Each landing leg of a toy drone has a lamp inside, and its light must come out through the underside. This part closes the opening.

- Opening: 26.5 × 6.7 mm clear, corners about 1.5 mm radius, in a polypropylene wall 0.8 mm thick.
- Inside, the wall is flat over a width of at least 9 mm. Two ribs of the leg's other half stop 0.95 mm from it and can hold the part in place. They stand 2.3 to 3.0 mm to either side of the opening's long centre line.
- The part is fitted from inside, by hand, before the leg is closed, and must stay put while the leg is handled.
- The lamp is 3 mm across and shines onto the middle of the opening from inside. It lies aslant over the opening's upper end, about 10 mm from the middle, and its tip comes within 0.5 mm of the level of the wall's inside.
- It meets dust and knocks, but carries no landing load.
- 400,000 are needed a year.

Light has to pass, so I choose clear polystyrene, a cheap clear plastic that moulds well in thin walls. The shape is a hollow blister, 26 × 6.4 mm at the flange, which stands out through the opening with 0.15 mm of play at each long side. Walls are about 0.85 mm all over, so it fills evenly and shows no sink marks.

A flange 0.8 mm wider all round stays inside. At 0.85 mm thick it fits under the ribs with 0.1 mm to spare, so once the leg is closed the lens cannot fall inward.

Until then, two barbs hold it. Each is 4 mm long and 0.45 mm proud, and catches the outside of the wall with 0.15 mm of play. Polystyrene is brittle, so the barbs are small and sloped toward the outside. They measure 7.3 mm across, and the lens hardly bends, so the softer polypropylene wall must give 0.3 mm a side as they pass. Notches in the flange above them let the mould's core form their backs without slides.

With straight sides, the lens would drag on the mould and scuff. So blister, hollow and notches have 1° of draft, which is 0.05 mm a side over 2.6 mm, all three narrowing toward the outside. The notches cut slightly into the blister's sides, so that the core comes free there too. Beside them the wall is thinnest, at 0.79 mm.

CAD program (FreeCAD, mm):

```python
"""Lens. A blister that clicks into the cover's window; its flange lies on z = 0, inside the cover."""

import math
import FreeCAD as App
import Part
from FreeCAD import Vector

ARM_WALL = 0.8
DRAFT = 1.0
RIB_DRAFT = 0.6
LENS_L = 26
LENS_W = 6.4
LENS_RIM = 0.8
LENS_DEPTH = 2.6
LENS_WALL = 0.85
LENS_BARB, LENS_BARB_L = 0.45, 4


def tan(degrees):
    return math.tan(math.radians(degrees))


def rib(xs, ys, root, tip, draft=RIB_DRAFT):
    """A rib or pocket along z that spans xs and ys at its tip and is wider toward its root."""
    def outline(z, grow):
        x0, x1 = min(xs) - grow, max(xs) + grow
        y0, y1 = min(ys) - grow, max(ys) + grow
        return Part.makePolygon([Vector(x0, y0, z), Vector(x1, y0, z), Vector(x1, y1, z), Vector(x0, y1, z), Vector(x0, y0, z)])

    return Part.makeLoft([outline(root, abs(tip - root) * tan(draft)), outline(tip, 0)], True, True)


def both(*ys):
    """A span across and its mirror image."""
    return [ys, tuple(-y for y in ys)]


def prism(points, half):
    """An outline in the YZ plane, run to both sides of it."""
    corners = [Vector(-half, y, z) for y, z in points]
    return Part.Face(Part.makePolygon(corners + corners[:1])).extrude(Vector(2 * half, 0, 0))


def rounded_rectangle(length, width, radius, z):
    """A centred rectangle with round corners, at height z."""
    x, y = length / 2, width / 2
    cx, cy = x - radius, y - radius
    up = Vector(0, 0, 1)
    return Part.Wire([
        Part.makeLine(Vector(x, -cy, z), Vector(x, cy, z)),
        Part.makeCircle(radius, Vector(cx, cy, z), up, 0, 90),
        Part.makeLine(Vector(cx, y, z), Vector(-cx, y, z)),
        Part.makeCircle(radius, Vector(-cx, cy, z), up, 90, 180),
        Part.makeLine(Vector(-x, cy, z), Vector(-x, -cy, z)),
        Part.makeCircle(radius, Vector(-cx, -cy, z), up, 180, 270),
        Part.makeLine(Vector(-cx, -y, z), Vector(cx, -y, z)),
        Part.makeCircle(radius, Vector(cx, -cy, z), up, 270, 360),
    ])


def drafted_block(length, width, radius, top, depth):
    """A rounded block that runs down from its top and narrows by the draft."""
    inset = depth * tan(DRAFT)
    return Part.makeLoft([
        rounded_rectangle(length, width, radius, top),
        rounded_rectangle(length - 2 * inset, width - 2 * inset, radius - inset, top - depth),
    ], True, True)


LENS_BARB_Z = -ARM_WALL - 0.15


def lens_notches():
    """The gaps in the lens's flange through which the core reaches the barbs; they cut slightly into the blister's sides."""
    return [rib((-LENS_BARB_L / 2 - 0.2, LENS_BARB_L / 2 + 0.2), ys, LENS_WALL + 1, LENS_BARB_Z, DRAFT) for ys in both(LENS_W / 2 - 0.03, LENS_W / 2 + 2)]


side_y, barb_y = LENS_W / 2 - 0.05, LENS_W / 2 + LENS_BARB  # rooted inside the drafted side
barb = [(side_y - 0.3, LENS_BARB_Z), (barb_y, LENS_BARB_Z), (barb_y, LENS_BARB_Z - 0.2), (side_y, 0.75 - LENS_DEPTH), (side_y - 0.3, 0.75 - LENS_DEPTH)]

flange = Part.Face(rounded_rectangle(LENS_L + 2 * LENS_RIM, LENS_W + 2 * LENS_RIM, 2.5, 0)).extrude(Vector(0, 0, LENS_WALL))
lens = flange.fuse(drafted_block(LENS_L, LENS_W, 2, 0, LENS_DEPTH)).removeSplitter()
lens = lens.makeFillet(0.7, [e for e in lens.Edges if e.CenterOfMass.z < -LENS_DEPTH + 0.01])
lens = lens.cut(drafted_block(LENS_L - 2 * LENS_WALL, LENS_W - 2 * LENS_WALL, 1.1, LENS_WALL, LENS_DEPTH))
for notch in lens_notches():
    lens = lens.cut(notch)
lens = lens.multiFuse([prism([(way * y, z) for y, z in barb], LENS_BARB_L / 2) for way in (1, -1)]).removeSplitter()

result = lens
Part.show(result)
```
